The tool basket at the nose of our robot has a long, shallow top opening, framed by a welded aluminium tube 22 mm across. Front and rear runs of that tube need tying together at two places, so that they don't spread.

Datum: the middle of the rear run's centreline. The front run's centreline lies 217 mm ahead at the same height, and is straight to 170 mm on either side. The hooks that hang the basket on the robot are 149 mm to each side of the middle, on the basket's back. Crews lift hose fittings in and out between the ties, so leave at least 250 mm there. Nothing may stand above the tube.

In the worst case the basket's whole load of 500 N rests on the middle of one tie. Expect rain and spray. Quantity: 120 a year, two for each basket.

Placed 150 mm from the middle, a tie is in line with its hook, lands on the straight part of the front run and leaves 275 mm for loading.

I saw it from stock rectangular tube, 25 × 10 × 1.5 mm, in 6063-T6, which welds to the aluminium frame. Laid flat, its 10 mm height stays well inside the 22 mm tube.

The length is 217 - 22 = 195 mm, from tube face to tube face. Square cuts are enough: against the round tube they leave a gap of 1.2 mm at top and bottom, which the weld fills.

With 500 N at mid-span the moment is 500 × 195 / 4 = 24 Nm. The section's modulus is about 280 mm3, so it sees about 87 MPa. That peak lies nearly 100 mm from the welds, where the metal keeps its temper.

CAD program (build123d, mm):

```python
"""Basket tie. The origin is the middle of its rear end, 11 mm ahead of the rear run's centreline and 150 mm to the side of the brief's datum; z runs ahead and y up."""

from functools import cache
from build123d import *

RIM_D = 22
BASKET_REAR = -975
BASKET_FRONT = -1192
RIB_W = 25
RIB_T = 10
RIB_WALL = 1.5


def block(x0, x1, y0, y1, z0, z1, radius=0, mode=Mode.ADD):
    with BuildSketch(Plane.XY.offset(z0)) as plan:
        with Locations(((x0 + x1) / 2, (y0 + y1) / 2)):
            RectangleRounded(x1 - x0, y1 - y0, radius) if radius else Rectangle(x1 - x0, y1 - y0)
    extrude(plan.sketch, z1 - z0, mode=mode)


def square_tube(width, height, wall, length):
    """Its corners are rounded 0.5 inside."""
    block(-width / 2, width / 2, -height / 2, height / 2, 0, length, wall + 0.5)
    block(wall - width / 2, width / 2 - wall, wall - height / 2, height / 2 - wall, 0, length, 0.5, Mode.SUBTRACT)


def rib(length):
    with BuildPart() as part:
        square_tube(RIB_W, RIB_T, RIB_WALL, length)
    return part.part


@cache
def make_basket_tie():
    return rib(BASKET_REAR - BASKET_FRONT - RIM_D)


result = make_basket_tie()
```
